Sheet covers over a vehicle's chains, and a plate with two cooling fans, are screwed down on top of the drive brackets. Each bracket is an upright 10 mm steel plate, 156 to 166 mm from the vehicle's centre line, with 49 mm of level top edge at each mounting point. The 1.5 mm cover's M6 x 10 screw stands at 172 mm and its edge at 164; the 3 mm fan plate's M6 x 12 screw, on a 1.6 mm washer, stands at 152 and its edge at 161. A battery 138 mm to each side of the centre line is lowered past. The fan plate weighs 1.2 kg and shakes at 5 g. Four per vehicle make 1,200 a year.

The bracket's edge is only 10 mm wide and neither screw stands over it, so a small plate is welded flat on top as a table for both sheets. Load doesn't matter here: 1.2 kg at 5 g is about 60 N over two lugs.

It is S355, laser cut, 40 x 36 mm, with 5 mm corners. The 36 mm run from 144 to 180 from the centre line, which leaves the battery 6 mm on its way down. The 40 mm fit on the 49 mm of level edge, with room for a 3 mm fillet weld across each end. No weld runs along the bracket's faces under the holes: it would block the one at 152, which is only 1 mm away.

The thickness is 10 mm, so the cover's screw gets 8.5 mm of M6 thread and the fan plate's 7.4, and no nut has to be held from below. The holes at 152 and 172 pass beside the bracket's plate, by 1 and 3 mm, so the tap runs right through. Every lug has both holes, so one piece serves all four places.

The part in OpenSCAD (millimetres):

```openscad
// Cover lug. On the bracket's top edge: the chain cover lies on it, and on the rear ones the fan plate. y from the centre line.

$fn = 96;

LUG_T = 10;
LUG_W = 40;
COVER_SCREW_Y = 172;
FAN_PLATE_SCREW_Y = 152;
SCREW_D = 6;
EDGE = 8;  // from a screw's centre to the lug's end
CORNER_R = 5;
eps = 0.01;

module outline() {
    offset(r = CORNER_R) offset(delta = -CORNER_R)
        translate([-LUG_W / 2, FAN_PLATE_SCREW_Y - EDGE])
            square([LUG_W, COVER_SCREW_Y - FAN_PLATE_SCREW_Y + 2 * EDGE]);
}

// Holes right through the lug.
module drill(points, d) {
    for (p = points)
        translate([p[0], p[1], -eps])
            cylinder(d = d, h = LUG_T + 2 * eps);
}

difference() {
    linear_extrude(LUG_T) outline();
    drill([[0, FAN_PLATE_SCREW_Y], [0, COVER_SCREW_Y]], SCREW_D);
}
```
